This hollow shaft links motor, reducer and brake in a robot arm's large joint, at up to 2,000 rpm and 3.3 N m; ten a year. All positions are in mm from the shoulder of the reducer's input, whose stub is 45 across and 12 long.

The magnet rotor (bore 62) sits at 4.5 to 23.5, and a 30 x 42 x 7 bearing at 30.5 to 37.5. From 38 to 43.5 comes a friction clutch of 28 bore: two discs that must turn with the shaft, and between them a brake star that may slip. An M28 x 0.5 nut sets it and may go 0.8 further down. An encoder ring of 27 bore ends the row at 46.5 to 49.5. A 20 mm cable tube passes through at a hundredth of the speed, in a 20 x 27 x 4 bearing at 13 to 17. The joint is sealed.

Everything must run true to one axis, so I turn all seats on one piece of C45 instead of joining a hub to a tube.

The diameters fall from the reducer outward: 61.95 for the magnets, 30.01 for the bearing, 28 for clutch and thread, 27 for the encoder ring. So magnets, bearing, clutch and encoder ring slide over the smaller seats, and each stops at a shoulder. Rotor and reducer stub have 0.05 mm of room for retaining compound; the bearing has a light press.

Inside, a 45.05 mm socket takes the reducer's stub, and a 26.99 mm nest behind it holds the tube's bearing. Behind the nest the bore narrows to 22, which clears the tube by 1 mm all round.

A flat milled 12.8 mm from the axis turns the clutch discs. It leaves 1.8 mm of wall, ample for 3.3 N m, and needs no key. The shaft is blackened.

CAD program (CadQuery, mm):

```python
"""Large rotor shaft. Its axis is z. The shoulder of the reducer's input, from which all positions count, lies at z = -16, and they run upward from there."""

import cadquery as cq

BOND = 0.05
END_PLATE_T = 5
MOTOR_BEARING_W = 7
BOARD_POST = 15
READER_T = 2.5
STUB_L = 12
CLUTCH_Z = 0.5
MOTOR_RING_T = 3
MOTOR_RING_Z = BOARD_POST - READER_T - 0.5 - MOTOR_RING_T
TUBE_BEARING_W = 4

# What sits behind the motor, under the lid
bearing_d = 30
shaft_bore = 22
tube_bearing_od = 27
seat_d = bearing_d - 2  # of the clutch, and its nut's thread
ring_seat_d = seat_d - 1  # of the motor's encoder ring

# Hollow strain wave reducer with its crossed roller bearing
gear_front = 25
gear_depth = 32.5
stub_d = 45

# Frameless brushless motor
stack = 15
winding = 6
motor_bore = 62

out = 76  # from the branch's axis to the turning seam
can_l = 35
can_z = gear_front - out + gear_depth
stack_z = can_z + 3 + winding
plate_z = can_z + can_l + END_PLATE_T

front = can_z + 2.5
stub, seat, journal = (stub_d + BOND) / 2, (motor_bore - BOND) / 2, bearing_d / 2
clutch, shoulder = seat_d / 2, plate_z + CLUTCH_Z
ring, step = ring_seat_d / 2, plate_z + MOTOR_RING_Z
end = step + MOTOR_RING_T
nest, mouth = tube_bearing_od / 2 - 0.005, front + STUB_L + 1
floor = mouth + TUBE_BEARING_W
stack_end = stack_z + stack + 2
clutch_flat = clutch - 1.2  # From the axis to the flat that drives the clutch's discs.

# Half a turned piece, as radius and height.
section = [
    (stub, front + 0.4), (stub + 0.4, front),
    (seat + 2, front), (seat + 2, stack_z - 2), (seat, stack_z - 2),
    (seat, stack_end - 0.5), (seat - 0.5, stack_end),
    (journal + 1.3, stack_end), (journal + 1.3, plate_z - MOTOR_BEARING_W),
    (journal + 0.005, plate_z - MOTOR_BEARING_W),
    (journal + 0.005, shoulder - 0.3), (journal + 0.005 - 0.3, shoulder),
    (clutch, shoulder), (clutch, step), (ring, step),
    (ring, end - 0.3), (ring - 0.3, end),
    (shaft_bore / 2, end), (shaft_bore / 2, floor + 0.6),
    (nest - 1, floor + 0.6), (nest - 1, floor), (nest, floor),
    (nest, mouth + 0.3), (nest + 0.3, mouth),
    (stub, mouth),
]

shaft = cq.Workplane("XZ").polyline(section).close().revolve(360, (0, 0, 0), (0, 1, 0))

flat = (
    cq.Workplane("XY", origin=(clutch_flat, 0, shoulder))
    .box(journal - clutch_flat, 2 * journal, end - shoulder, centered=(False, True, False))
)

result = shaft.cut(flat)
```
